This bracket hangs a stabilised camera under a drone and carries its roll motor. Ten a year.

The datum is the roll axis below the craft's centre; y forward, z up, in mm.
- Four rubber dampers end at z = 111, with M3 threads at (±27, 60) and (±27, 146).
- The roll motor, 46 across and 25 long, seats on a face at y = 22 and points forward. It has four M3 on a 25 circle, and leads through an 11 bore that need a grommet in a 13 hole.
- It turns a level bar, 14 high, that starts at y = 47. The bar must be stopped at 32° each way.
- The gimbal controller sits on the rear face, with M3 screws at x = ±24, z = 56.
- The whole payload is 1.5 kg at y = 132, and 3 g makes 44 N.
- Motor face and dampers must be square to each other.

The load hangs at y = 132, between the front and rear dampers, so the bracket runs forward under them from an upright behind the motor. One bend in 4 mm 5052 makes that L. Holes are drilled and tapped in a jig after bending, so the bend's scatter does not shift them; the bend's angle has to be checked with a square.

The upright carries 44 x 112 = 4,930 N mm. A window splits it into two bars, which keep 11.4 mm of metal each at the controller's screw holes: 22.8 x 4² / 6 = 61 mm³, and 81 MPa, well under yield. The flange has a window too, with 14 mm bars in line with the dampers.

Two holes for M4 standoffs lie 32 mm from the axis, 52° above level. An 8 mm standoff there clears the motor by 5 mm and meets the 14 mm bar at 32°. The upright is 68 mm wide at the top, and narrows to the motor's round seat below.

The part in OpenSCAD (millimetres):

```openscad
// Gimbal hanger. Its origin is the roll axis at the craft's centre.

$fn = 96;
eps = 0.01;

CLEAR_M4 = 4.5;
CLEAR_M3 = 3.4;
FRAME_Z = 290;
CLAMP_H = 11;
PLATE_T = 2;
LOWER_TOP = FRAME_Z - CLAMP_H;
LOWER_UNDER = LOWER_TOP - PLATE_T;
WINDOW_R = 5;
GIMBAL_Z = 154;
ROLL_RANGE = 30;
DAMPER = 12;
DAMPER_X = 27;
DAMPER_Y = [60, 146];
HANGER_T = 4;
HANGER_Y = 22;
HANGER_W = 68;
HANGER_BEND_R = 4;
HANGER_END = 8;
HANGER_H = LOWER_UNDER - DAMPER - GIMBAL_Z;
HANGER_WINDOW = [62, 36, 66];  // middle, width, length
HANGER_DECK_WINDOW = [91, 40, 110];
HANGER_DECK_R = 7;
ROLL_D = 46;
ROLL_PCD = 25;
ROLL_HOLE = 13;
YOKE_H = 14;
ROLL_STOP_D = 8;
ROLL_STOP_R = 32;
STOP_MARGIN = 2;
ROLL_STOP_ANGLE = ROLL_RANGE + STOP_MARGIN + asin((YOKE_H + ROLL_STOP_D) / 2 / ROLL_STOP_R);
CONTROLLER_Z = 56;
CONTROLLER_SCREW_X = 24;
CONTROLLER_SCREW_D = 3;
SIGNS = [1, -1];

function polar(radius, angle) = radius * [cos(angle), sin(angle)];
function pairs(x, ys) = [for (y = ys, side = SIGNS) [side * x, y]];
function bolt_circle(pcd) = [for (k = [0:3]) polar(pcd / 2, 45 + 90 * k)];

GIMBAL_DAMPERS = pairs(DAMPER_X, DAMPER_Y);
ROLL_STOPS = [for (angle = [ROLL_STOP_ANGLE, 180 - ROLL_STOP_ANGLE]) polar(ROLL_STOP_R, angle)];
CONTROLLER_SCREWS = pairs(CONTROLLER_SCREW_X, [CONTROLLER_Z]);

outer = HANGER_BEND_R + HANGER_T;
back = HANGER_Y - HANGER_T;

// A rounded window, given as [middle, width, length].
module window(size) {
    translate([0, size[0]])
        offset(r = WINDOW_R)
            square([size[1] - 2 * WINDOW_R, size[2] - 2 * WINDOW_R], center = true);
}

// The hanger's upright, about the roll axis: two bars that meet in the motor's seat.
module hanger_leg_sketch(top) {
    shoulder = ROLL_STOPS[0][1] + 8;
    steps = 40;
    difference() {
        polygon(concat(
            [for (i = [0:steps]) polar(ROLL_D / 2, 195 + 150 * i / steps)],
            [
                [HANGER_W / 2 - 3, shoulder],
                [HANGER_W / 2, top - 20],
                [HANGER_W / 2, top],
                [-HANGER_W / 2, top],
                [-HANGER_W / 2, top - 20],
                [3 - HANGER_W / 2, shoulder]
            ]
        ));
        window(HANGER_WINDOW);
        circle(d = ROLL_HOLE);
    }
}

// The hanger's flange, which hangs on the dampers; y as on the craft.
module hanger_deck_sketch(start) {
    end = DAMPER_Y[1] + HANGER_END;
    difference() {
        hull() {
            translate([-HANGER_W / 2, start])
                square([HANGER_W, 1]);
            for (side = SIGNS)
                translate([side * (HANGER_W / 2 - HANGER_DECK_R), end - HANGER_DECK_R])
                    circle(HANGER_DECK_R);
        }
        window(HANGER_DECK_WINDOW);
    }
}

// The bend's section about its centre, with short tails that run into the leg and the deck.
module hanger_bend_sketch() {
    tail = 1;
    intersection() {
        difference() {
            circle(outer);
            circle(HANGER_BEND_R);
        }
        translate([-outer, 0])
            square(outer);
    }
    translate([-outer, -tail])
        square([HANGER_T, tail]);
    translate([0, HANGER_BEND_R])
        square([tail, HANGER_T]);
}

// Places an XY profile upright on the motor's seat; its z runs towards the back.
module on_seat() {
    translate([0, HANGER_Y, 0])
        rotate([90, 0, 0])
            children();
}

module holes(points, diameter) {
    for (p = points)
        translate([p[0], p[1], -eps])
            cylinder(d = diameter, h = HANGER_T + 2 * eps);
}

module hanger() {
    difference() {
        union() {
            on_seat()
                linear_extrude(HANGER_T)
                    hanger_leg_sketch(HANGER_H - outer);
            translate([0, 0, HANGER_H - HANGER_T])
                linear_extrude(HANGER_T)
                    hanger_deck_sketch(back + outer);
            translate([0, back + outer, HANGER_H - outer])
                rotate([90, 0, 90])
                    linear_extrude(HANGER_W, center = true)
                        hanger_bend_sketch();
        }
        on_seat() {
            holes(bolt_circle(ROLL_PCD), CLEAR_M3);
            holes(ROLL_STOPS, CLEAR_M4);
            holes(CONTROLLER_SCREWS, CONTROLLER_SCREW_D);
        }
        translate([0, 0, HANGER_H - HANGER_T])
            holes(GIMBAL_DAMPERS, CLEAR_M3);
    }
}

hanger();
```
